Porcelain posts carry the live parts of a 10 kV switch. Porcelain cannot be tapped, so each end of a post needs a thread that is added after firing.

- Socket in the porcelain: 28.4 mm wide and 26 mm deep, as fired and slightly rough.
- The thread is M10, on the socket's axis. Screws enter it by 16 to 20 mm.
- The outer face lies flush with the porcelain, so that contacts and frame bear on both.
- Worst pull: about 1.4 kN at the foot. A fault pushes the live part sideways with 0.32 kN, 165 mm above a foot of 38 mm radius (0.32 x 165 / 38).
- Indoors, with occasional condensation.
- Quantity: 3600 a year.

At 3600 a year this is work for an automatic lathe, so the part is wholly round and made of free-cutting steel, zinc-plated against condensation.

It is cemented into its socket. A diameter of 25.4 mm leaves 1.5 mm of cement all round, which also takes up the uneven size of fired porcelain. The length of 26 mm fills the socket, and the M10 thread runs right through, so the tap needs no blind end and every screw finds enough thread.

Cement holds poorly on smooth plating. A groove 6 mm wide and 2 mm deep therefore lets it form a collar, which must shear before the insert can come out: 1.4 kN over π x 25.4 x 6 = 480 mm² is 3 MPa. Under the groove 5.7 mm of steel remain round the thread.

The groove does not stop the insert from turning. Only the grip of the cement does, so the tightening torque has to be tested.

The part in build123d (millimetres):

```python
"""Insulator insert. Tapped M10; the groove keys it into the cement."""

from build123d import *

INCH = 25.4
INSERT_D = INCH
INSERT_H = 26
INSERT_GROOVE = (-12, -18)


def outline(points, radius=0):
    """A polygon that faces +z, its corners rounded if a radius is given."""
    clockwise = sum(a[0] * b[1] - b[0] * a[1] for a, b in zip(points, [*points[1:], points[0]])) < 0
    with BuildSketch() as sketch:
        Polygon(*(points[::-1] if clockwise else points), align=None)
        if radius:
            fillet(sketch.vertices(), radius)
    return sketch.sketch


def turned(profile, radius=0, mode=Mode.ADD):
    """A body of revolution about z, from (radius, height) points; with a radius, the corners off its ends are rounded."""
    heights = [z for _, z in profile]
    with BuildSketch() as sketch:
        add(outline(profile))
        if radius:
            fillet([v for v in sketch.vertices() if min(heights) + 0.1 < v.Y < max(heights) - 0.1], radius)
    revolve(Plane.XZ * sketch.sketch, Axis.Z, mode=mode)


r, (upper, lower) = INSERT_D / 2, INSERT_GROOVE
with BuildPart() as insert:
    turned([(5, 0), (r, 0), (r, upper), (r - 2, upper), (r - 2, lower), (r, lower), (r, -INSERT_H), (5, -INSERT_H)])

result = insert.part
```
